An encoder rides on the end of a motor shaft in its own small bearings. Its body must not turn with the shaft, or the angle reading shifts. This part ties the body to the motor's rear shield.

Interfaces, from the shaft axis:
- Shield: flat face with a 52 mm opening; M3 threads 37 mm to the left and right.
- Encoder body: 38 mm nose, 2 mm proud of the 60 mm body; M3 threads 15.5 mm above and below.
- The encoder's shaft, 14.5 mm across, passes through the middle.

As the motor warms up, the encoder moves about 0.4 mm along the shaft relative to the shield. The seat also runs out slightly; the small bearings should feel as little of both as possible. About 100 °C. 2,000 a year.

The part must be stiff against turning and soft along the shaft. A flat leaf is both: in its plane it is a wide strip, across it a thin one.

A ring of 50 mm outside and 41 mm inside carries two outer ears for the shield and two inner tabs for the encoder, a quarter turn apart. The four arcs between them bend when the encoder moves. The ring lies inside the shield's 52 mm opening and outside the encoder's 38 mm nose, so it is free on both sides.

It is laser-cut from 301 spring steel, 0.25 mm thick. Bending stiffness goes with the cube of thickness, so 0.5 mm would be eight times as stiff along the shaft. Ears and tabs are 7.5 mm wide round 3.4 mm holes, which let the screws settle without preload. Run-out in the leaf's own plane still loads the bearings, so the seat has to run true.

The model, in FreeCAD:

```python
"""Encoder spring. Leaf ring: stiff against turning, soft along the shaft."""

import FreeCAD as App
import Part
from FreeCAD import Vector

CLEARANCE = {2.5: 2.9, 3: 3.4, 4: 4.5, 5: 5.5, 6: 6.6}
MOUNT_SPRING_R = 37
ENCODER_SPRING_T = 0.25  # thin, so that it follows movement along the shaft and wobble with little load on the encoder's bearings
ENCODER_SCREW_R = 15.5

Z = Vector(0, 0, 1)


def slot(separation, height):
    """Slot along x, centred on the origin, as thick as the spring."""
    x, r = separation / 2, height / 2
    wire = Part.Wire([
        Part.LineSegment(Vector(-x, -r, 0), Vector(x, -r, 0)).toShape(),
        Part.Arc(Vector(x, -r, 0), Vector(x + r, 0, 0), Vector(x, r, 0)).toShape(),
        Part.LineSegment(Vector(x, r, 0), Vector(-x, r, 0)).toShape(),
        Part.Arc(Vector(-x, r, 0), Vector(-x - r, 0, 0), Vector(-x, -r, 0)).toShape(),
    ])
    return Part.Face(wire).extrude(Vector(0, 0, ENCODER_SPRING_T))


leaf = Part.makeCylinder(25, ENCODER_SPRING_T)
leaf = leaf.fuse(slot(2 * MOUNT_SPRING_R - 1, 7.5)).removeSplitter()

# the seam of the opening lies under a tab
opening = Part.makeCylinder(20.5, ENCODER_SPRING_T).rotated(Vector(0, 0, 0), Z, 90)
leaf = leaf.cut(opening)

tab = slot(5, 7.5).translated(Vector(ENCODER_SCREW_R + 2.5, 0, 0))
tabs = [tab.rotated(Vector(0, 0, 0), Z, angle) for angle in (90, 270)]
leaf = leaf.multiFuse(tabs).removeSplitter()

holes = [
    Part.makeCylinder(CLEARANCE[3] / 2, ENCODER_SPRING_T, Vector(x, y, 0))
    for x, y in (
        (MOUNT_SPRING_R, 0),
        (-MOUNT_SPRING_R, 0),
        (0, ENCODER_SCREW_R),
        (0, -ENCODER_SCREW_R),
    )
]
spring = leaf.cut(holes)

result = spring
Part.show(result)
```
